- Closes the underside of a small float that holds up a pool robot's cable and its swivel, under water, about 0.4 m above the pool's floor.
- Datum: the joint plane with the float's body; x along the float.
- Body: an ASA cup with a 2 mm rim, its inside drafted by 3°. Its outline has two round lobes of 24 mm radius at x ±62, a waist 26 mm wide and a 30 mm round hub in the middle.
- Two cross walls in the body, 1.4 mm thick at x ±18, must end up sealed, because only the lobes hold air; the middle lets the cable through.
- A sealed cable swivel, 20 mm in diameter, stands in the centre. Its 24 mm flange bears on the outside, 5 mm below the datum.
- Full sun and chlorinated water for whole seasons.
- 20,000 a year.

Both lobes must stay airtight for years, so the lid is welded, not screwed: ASA on ASA, ultrasonically. A 0.3 mm ridge runs round the middle of the rim and across both cross walls, and melts into a closed seam round each lobe. A lip, 2 mm high and clear of the body's inside by 0.16 mm at its foot and 0.09 mm at its tip, centres the lid first and is notched where the walls pass.

The lid is 5 mm deep, as the swivel's flange asks, but hollowed to a 2 mm floor, so it stays light and sinks in less than a solid one. The rim is still 3.3 mm thick, and 5 mm beside the hole, where it runs into the collar: expect shallow sinks on the outside there. Under 3 m of water 0.03 MPa presses on the lobes, and presses the seam shut. Taken as a strip 41 mm wide and held at both edges, the floor sees 0.03 × 41² / (2 × 2²) = 6.3 MPa at its edges, and 0.03 × 41² / (4 × 1.2²) = 8.8 MPa in the 0.8 mm deep recess under one lobe; ASA yields at some 40 MPa. A collar round the 20 mm hole gives the swivel 7 mm of length to be bedded in epoxy. The outer edge is rounded by 1.5 mm. The piece is injection moulded and leaves a plain two-part mould.

The model, in build123d:

```python
"""Float lid. A lip sets it in the body; the weld's ridge runs round the rim and across both walls.

z = 0 lies on the lid's outside, and the joint plane with the body at z = 5.
"""

import math
from build123d import *

CUT = Mode.SUBTRACT
UP = (0, 0, 1)
SIDES = (-1, 1)
DRAFT = 1  # degrees, on moulded walls
FINE_DRAFT = 0.6  # on ribs, bosses and bores
RIDGE_H = 0.3  # the energy director of an ultrasonic weld: a ridge of 90 degrees that melts into the other piece
LOBE_X = 62
LOBE_R = 24
WAIST_R = 13
FLOAT_LID = 5
FLOAT_WALL = 2
FLOAT_HUB = 15
FLOAT_EDGE = 1.5
SWIVEL_D = 20
FLOAT_CROSS_X = 18


def tan(degrees):
    return math.tan(math.radians(degrees))


def outline(points, plane=Plane.XZ):
    """A flat face through points of a plane; for a revolve they are (radius, z)."""
    return Face(Wire.make_polygon([plane.from_local_coords(p) for p in points]))


def post(at, way, d, length, draft=FINE_DRAFT):
    """A boss or core pin that is d across at its foot and narrows along way."""
    plane = Plane(at, z_dir=way)
    return Solid.make_cone(d / 2, d / 2 - length * tan(draft), length, plane) if draft else Solid.make_cylinder(d / 2, length, plane)


def rounded_wire(x, y, half_x, half_y, z, r):
    wire = Wire.make_polygon([(x + a * half_x, y + b * half_y, z) for a, b in ((-1, -1), (1, -1), (1, 1), (-1, 1))])
    return wire.fillet_2d(r, wire.vertices()) if r else wire


def pad(x, y, half_x, half_y, z0, z1, r=0, draft=FINE_DRAFT):
    """A block with round corners that has its size at z0 and narrows toward z1."""
    less = abs(z1 - z0) * tan(draft)
    return Solid.make_loft([rounded_wire(x, y, half_x, half_y, z0, r), rounded_wire(x, y, half_x - less, half_y - less, z1, r and r - less)], ruled=True)


def ridge(points, z=0, way=1):
    """An energy director on a weld face at z, along a straight or smooth line through (x, y) points."""
    sections = []
    for k, point in enumerate(points):
        along = Vector(points[min(k + 1, len(points) - 1)]) - Vector(points[max(k - 1, 0)])
        plane = Plane((*point, z), x_dir=(0, 0, way), z_dir=along)
        sections.append(outline([(-0.1, -RIDGE_H - 0.1), (RIDGE_H, 0), (-0.1, RIDGE_H + 0.1)], plane).outer_wire())
    return Solid.make_loft(sections)


def bow(z, less):
    """The float's outline: two round lobes and a hollow waist."""
    r = (LOBE_X**2 + WAIST_R**2 - LOBE_R**2) / (2 * (LOBE_R - WAIST_R))
    k = (LOBE_R - less) / (r + LOBE_R)
    x, y = LOBE_X * (1 - k), (r + WAIST_R) * k
    return Wire([edge for s in SIDES for edge in (Edge.make_three_point_arc((s * x, -s * y, z), (s * (LOBE_X + LOBE_R - less), 0, z), (s * x, s * y, z)),
                                                   Edge.make_three_point_arc((s * x, s * y, z), (0, s * (WAIST_R - less), z), (-s * x, s * y, z)))])


def float_room(z0, z1, less, draft=DRAFT, edge=0):
    """The bow and its hub, less inside the outline at z0, narrowing toward z1, where its edge may be rounded."""
    lobes = Solid.make_loft([bow(z0, less), bow(z1, less + abs(z1 - z0) * tan(draft))], ruled=True)
    hub = post((0, 0, z0), (0, 0, z1 - z0), 2 * (FLOAT_HUB - less), abs(z1 - z0), draft)
    if edge:
        lobes, hub = (solid.fillet(edge, solid.faces().sort_by(Axis.Z, reverse=z1 > z0)[0].edges()) for solid in (lobes, hub))
    return lobes.fuse(hub)


middle, foot = FLOAT_WALL / 2, FLOAT_LID - 0.1
with BuildPart() as lid:
    add(float_room(FLOAT_LID, 0, 0, 3, FLOAT_EDGE))
    add(float_room(foot, FLOAT_LID + RIDGE_H, middle - RIDGE_H - 0.13, 45).cut(float_room(foot, FLOAT_LID + RIDGE_H, middle + RIDGE_H + 0.13, -45)))
    notches = [pad(side * FLOAT_CROSS_X, 0, 0.9, LOBE_R, FLOAT_LID, FLOAT_LID + 3, draft=-DRAFT) for side in SIDES]
    add(float_room(FLOAT_LID - 0.5, FLOAT_LID + 2, FLOAT_WALL + 0.15).cut(float_room(FLOAT_LID - 1, FLOAT_LID + 3, FLOAT_WALL + 1.3, 0), *notches))
    walls = [pad(side * FLOAT_CROSS_X, 0, 0.9, LOBE_R, FLOAT_LID, 0, draft=-DRAFT) for side in SIDES]
    add(float_room(FLOAT_LID, FLOAT_WALL, FLOAT_WALL + 1.3).cut(*walls), mode=CUT)
    add([ridge([(side * FLOAT_CROSS_X, end * (WAIST_R + 0.15)) for end in SIDES], FLOAT_LID) for side in SIDES])
    add(post((0, 0, 1), UP, SWIVEL_D + 3.8, 6))
    add([post((0, 0, 0), UP, SWIVEL_D + 0.05, 8, -FINE_DRAFT), post((-LOBE_X - 8, 0, 0), UP, 6, 0.8, 10)], mode=CUT)

result = lid.part
```
